An electric bicycle has the same brake disc on both wheels, so 40,000 are needed a year.

- It is screwed to a standard hub seat: a pilot 33.8 mm across, a flat face 54 mm across, and six M5 threads on a 44 mm circle.
- The caliper's pads press at 73 mm from the axle. The caliper leaves a slot 2.6 mm wide, reaching in from 82 mm radius.
- Hardest braking is 1,000 N at a tyre of 252 mm radius.
- One stop from 25 km/h with 145 kg in all may fall on a single disc.
- Wet roads, grit and salt are normal. The rubbed surface must stay bare, and should shed water.

The disc can't be painted where the pads rub, so it must resist both rust and wear. I choose 420 stainless steel, stamped from 2 mm sheet and hardened to 42 HRC. The sheet leaves 0.3 mm on each side in the caliper.

The outside is 160 mm, and the rubbed band runs in to about 66 mm radius, centred on the pads. That band weighs about 90 g. One stop is 3.5 kJ, which warms it by 3,500 / (0.090 x 460) = about 84 K.

Braking torque is 252 N m, or 1.9 kN at each of the six screws. Their holes are 5.3 mm, round a 34 mm bore. Six slanted windows lighten the middle and start outside the hub's flat face. Thirty-six holes of 4.5 mm, on two alternating radii, break the water film under the pads. They are more than twice the sheet's thickness, so the punches last.

The part in FreeCAD (millimetres):

```python
"""Brake disc."""

import FreeCAD as App
import Part
from FreeCAD import Vector
from math import cos, radians, sin

DISC_D, DISC_T, DISC_BORE, DISC_PCD = 160, 2, 34, 44  # six-bolt disc mount


def polar(r, angle):
    return Vector(r * cos(radians(angle)), r * sin(radians(angle)), 0)


DISC_BOLTS = [polar(DISC_PCD / 2, a) for a in range(0, 360, 60)]


def make_cylinder(radius, centre=Vector(0, 0, 0)):
    return Part.makeCylinder(radius, DISC_T, centre - Vector(0, 0, DISC_T / 2))


def make_window():
    corners = [(polar(r, a), radius) for r, a, radius in ((30, 0, 3), (31, 38, 4), (63, 88, 3), (66, 64, 40), (63, 38, 3))]
    points = [point for point, _ in corners]
    outline = Part.makePolygon(points + points[:1])
    window = Part.Face(outline).extrude(Vector(0, 0, DISC_T)).translated(Vector(0, 0, -DISC_T / 2))
    for point, radius in corners:
        edge = min(window.Edges, key=lambda e: e.CenterOfMass.distanceToPoint(point))
        window = window.makeFillet(radius, [edge])
    return window


def make_brake_disc():
    cutters = [make_cylinder(DISC_BORE / 2)]
    cutters += [make_cylinder(2.65, p) for p in DISC_BOLTS]
    cutters += [make_cylinder(2.25, polar(74.5 - 2 * (k % 2), 10 * k)) for k in range(36)]
    window = make_window()
    for angle in range(0, 360, 60):
        cutters.append(window.rotated(Vector(0, 0, 0), Vector(0, 0, 1), angle))
    return make_cylinder(DISC_D / 2).cut(cutters)


result = make_brake_disc()
Part.show(result)
```
